Small bevel gears in a robot's hand sit on hollow 15 mm shafts. A long M5 screw runs through each shaft from behind. Tightened, it must draw the gear, a shim and two bearing rings with a spacer between them against a collar. Design the piece at the screw's front end.

- Datum: the gear's front face, a flat ring from the 15 mm bore out to 25 mm across. Outside this ring the gear's teeth stand up to 2.7 mm in front of the datum.
- The shaft's end lies 0.5 mm below the datum, inside the bore.
- Clamping force 3 kN. The gear's own thrust stays under 1 kN, and a key takes the torque.
- Another gear's shaft, at right angles to this one, ends 13 mm from this one's axis: stay within 7 mm of the datum and 25 mm across.
- It must be possible to hold the piece still while the screw is turned.
- The screw must pull straight, or the gear tilts.
- Two for each robot, 600 a year.

A standard M5 nut is 8 mm across flats and would drop into the 15 mm bore, land on the shaft's end and clamp the shaft, not the gear. This nut has to span the bore and rest on the gear.

I make it from C45 hexagon bar, 19 mm across flats. That gives at least 2 mm of seat beyond the bore all round, except at the keyway, and 22 mm across the corners stays inside the 25 allowed. A common 19 mm spanner holds it by the 2.3 mm that stand clear of the gear's teeth, enough for an M5 screw. Because the shaft stops 0.5 mm lower, the nut presses on the gear and not on the shaft.

It is 5 mm thick, one screw diameter, which suits an M5 thread and leaves 2 mm of the room free. As a plate over the bore, with the screw's hole in its middle, it bends at roughly 225 MPa under 3 kN, which plain C45 takes without hardening.

Sawing gives the blank. The thread is tapped in a jig to stand square, and both faces are ground, so the pull is straight and the gear does not tilt.

CAD program (FreeCAD, mm):

```python
"""Mitre nut."""

import math

import FreeCAD as App
import Part
from FreeCAD import Vector

MITRE_NUT = (5, 19, 5)


def hexagon(flats):
    radius = flats / 2 / math.cos(math.pi / 6)
    points = [
        Vector(radius * math.cos(math.radians(60 * i)), radius * math.sin(math.radians(60 * i)), 0)
        for i in range(6)
    ]
    return Part.Face(Part.makePolygon(points + [points[0]]))


def make_nut(size, flats, high):
    body = hexagon(flats).extrude(Vector(0, 0, high))
    return body.cut(Part.makeCylinder(size / 2, high + 2, Vector(0, 0, -1)))


result = make_nut(*MITRE_NUT)
Part.show(result)
```
